A folded spraying drone is tied down for transport with a webbing strap. This part keeps the strap in place on the upright rear panel of the battery cage.

- The panel is 1.2 mm aluminium sheet. It has two 3.3 mm rivet holes on a level line, 92 mm apart. The datum is the point midway between them.
- The strap runs vertically over the datum. It is 50 mm wide and 3 mm thick, and is threaded doubled.
- Hand-tight, it pulls straight out from the panel with up to 30 N.
- On one side, a socket housing stands on the panel from 52 mm off the datum.
- It is hosed down and meets crop chemicals.
- 300 are needed a year.

The strap needs a bridge that stands off the panel and ends short of the socket housing. I bend one 16 mm wide strip of 1.2 mm 5052-H32 into a hat: two feet, two legs and a bar. 5052 takes the 1.2 mm inside bends without cracking and resists washing.

The opening is 73.6 mm wide and 11.8 mm deep, so the doubled strap goes through with 5.8 mm to spare. The feet end 51 mm from the middle, 1 mm short of the housing. The rivets stand 5 mm from those ends, clear of the bends.

With 30 N spread over 50 mm, and the bar taken as simply held at its legs, it sees 373 N mm. Its section modulus is 3.8 mm³, so it works at about 97 MPa, half of what the sheet yields at.

The part in CadQuery (millimetres):

```python
"""Strap loop."""

import cadquery as cq

RIVET_HOLE = 3.3
SHEET_T = 1.2
BEND_R = 1.2
LOOP_W = 76
LOOP_OUT = 13
LOOP_H = 16
LOOP_RIVET_Y = 46
SIDES = (-1, 1)


def mirrored(half):
    """A whole outline from its half at positive second coordinate."""
    return [*half, *((x, -y) for x, y in reversed(half))]


y = LOOP_W / 2
end = LOOP_RIVET_Y + 5
back = [(0, end), (0, y - SHEET_T), (LOOP_OUT - SHEET_T, y - SHEET_T)]
front = [(SHEET_T, end), (SHEET_T, y), (LOOP_OUT, y)]

loop = (
    cq.Workplane("XY")
    .polyline([*mirrored(back), *reversed(mirrored(front))])
    .close()
    .extrude(LOOP_H / 2, both=True)
)

# inside of the bends, then outside
loop = loop.edges("|Z exc (<X or >X or <Y or >Y)").fillet(BEND_R)
loop = loop.edges("(|Z and (<X or >X)) exc (<Y or >Y)").fillet(BEND_R + SHEET_T)

rivet_holes = (
    cq.Workplane("YZ")
    .pushPoints([(s * LOOP_RIVET_Y, 0) for s in SIDES])
    .circle(RIVET_HOLE / 2)
    .extrude(SHEET_T)
)

result = loop.cut(rivet_holes)
```
